The upper end of a quad's coil-over shock absorber joins spring, damper rod and frame bolt. Distances are from the bolt's centre, down the damper's axis.

- Bush: rubber 25.3 mm outside on a 14 mm sleeve, 18 mm wide. Pressed in, its wall should shrink by 10 to 13 %.
- Frame: ears 20.5 mm apart with 15 mm radius; 18 mm of room behind the bolt.
- Spring: 55 mm outside, 7 mm wire, its end at 33.5 mm; it must be centred.
- Rod: M8 × 1, ending at 21.5 mm. A 13 mm lock nut bears at 35.5 mm, jammed with 15 N m.
- Loads: spring up to 2,230 N; about 1,550 N push through the nut; 2,000 N pull at the bolt, 2,500 N on the rod.
- Spray, mud and sun. 200,000 a year.

Eye, neck and spring seat suit one die casting at this volume, so I use A380 aluminium with a clear powder coat. The die parts through the middle of the eye, with 1.5° of draft on eye and neck, and a slide forms the spring side.

The bore is 24 mm, which squeezes the rubber's wall from 5.65 to 5 mm. The eye is 30 mm across and 18 mm wide, clear of the ears.

The seat is 53 mm across, so the wire's centre line lies 2.5 mm inside its rim. A 40.2 mm spigot centres the spring with 0.4 mm a side. It also thickens the seat from 4 to 6 mm round the neck, where the spring bends it most.

The hole is tapped for 16.5 mm, and the rod engages 14 mm. That length is for the jamming load of about 9.4 kN, which the soft threads carry at roughly 50 MPa. The pull puts about 20 MPa on the ring beside the bore, with bending on top; the corner at the neck is the weak spot.

The part in CadQuery (millimetres):

```python
"""Top eye, about the bolt's centre; the spring side faces -X.

SEAT_X is counted from the centre of the damper's lower eye, which lies CENTRES away.
"""

import math
import cadquery as cq

CENTRES = 250
EYE_D, EYE_BORE, EYE_W = 30, 24, 18
EYE_LEAD = 0.8  # the eyes' mouths open wider than the rubber
EDGE = 0.5  # small fillets, and the spigot's taper on its radius
FLANGE_D = 53
SEAT_X = 216.5
SPIGOT_D = 40.2
SEAT_D, SEAT_T, SEAT_DRAFT, SPIGOT_H = FLANGE_D, 4, 2, 2
NECK_W, NECK_T, DRAFT = 17, 16.5, 1.5
TOP_THREAD = 8
TOP_PITCH = 1
TOP_TAPPED = 16.5
TAP_DRILL, TAP_DRILLED = TOP_THREAD - TOP_PITCH, 19.5


def top_eye_body():
    """The top eye without its holes, about the eye's centre; the die parts on z = 0."""
    seat = SEAT_X - CENTRES
    back = seat + SEAT_T

    # the seat is turned 1 mm too thick, then its back is trimmed to the draft
    turned = (
        cq.Workplane("XY")
        .polyline([(seat - SPIGOT_H, 0), (back + 1, 0), (back + 1, SEAT_D / 2), (seat, SEAT_D / 2),
                   (seat, SPIGOT_D / 2), (seat - SPIGOT_H, SPIGOT_D / 2 - EDGE)])
        .close()
        .revolve(360, (0, 0, 0), (1, 0, 0))
        .edges(cq.selectors.RadiusNthSelector(1))
        .fillet(EDGE)
    )
    slope = SEAT_D * math.tan(math.radians(SEAT_DRAFT))
    drafted = (
        cq.Workplane("XZ")
        .polyline([(back, 0), (back - slope, SEAT_D), (2 * seat, SEAT_D),
                   (2 * seat, -SEAT_D), (back - slope, -SEAT_D)])
        .close()
        .extrude(SEAT_D, both=True)
    )
    body = turned.intersect(drafted)

    # the neck, above and below the parting plane
    neck_l = -seat - SEAT_T
    narrowing = NECK_T * math.tan(math.radians(DRAFT))
    neck_top = (
        cq.Workplane("XY")
        .center(seat / 2, 0)
        .rect(neck_l, NECK_W)
        .extrude(NECK_T / 2, taper=DRAFT)
    )
    neck_bottom = (
        cq.Workplane("XY")
        .center(seat / 2, 0)
        .rect(neck_l, NECK_W)
        .workplane(offset=-NECK_T / 2)
        .rect(neck_l - narrowing, NECK_W - narrowing)
        .loft()
    )
    # round the neck's root on the seat
    body = (
        body.union(neck_top.union(neck_bottom))
        .edges(cq.selectors.BoxSelector((back - 1, -10, -10), (back + 1, 10, 10)))
        .fillet(1)
    )

    # the eye, above and below the parting plane
    boss_top = cq.Workplane("XY").circle(EYE_D / 2).extrude(EYE_W / 2, taper=DRAFT)
    boss_bottom = (
        cq.Workplane("XY")
        .circle(EYE_D / 2)
        .workplane(offset=-EYE_W / 2)
        .circle(EYE_D / 2 - EYE_W / 2 * math.tan(math.radians(DRAFT)))
        .loft()
    )
    # round the neck's root on the eye
    return (
        body.union(boss_top.union(boss_bottom))
        .edges(cq.selectors.BoxSelector((-EYE_D / 2, -10, -10), (-10, 10, 10)))
        .fillet(EDGE)
    )


bore = cq.Workplane("XY").circle(EYE_BORE / 2).extrude(EYE_W, both=True)
eye = (
    top_eye_body()
    .cut(bore)
    .edges("%CIRCLE")
    .filter(lambda e: abs(e.radius() - EYE_BORE / 2) < 1e-4)
    .chamfer(EYE_LEAD)
)

# tapped M8 x 1
tip = TAP_DRILL / 2 / math.tan(math.radians(59))
tapped = (
    cq.Workplane("XY", origin=(SEAT_X - SPIGOT_H - CENTRES, 0, 0))
    .polyline([(0, 0), (TAP_DRILLED + tip, 0), (TAP_DRILLED, TAP_DRILL / 2), (TOP_TAPPED, TAP_DRILL / 2),
               (TOP_TAPPED, TOP_THREAD / 2), (0, TOP_THREAD / 2)])
    .close()
    .revolve(360, (0, 0, 0), (1, 0, 0))
)

result = eye.cut(tapped)
```
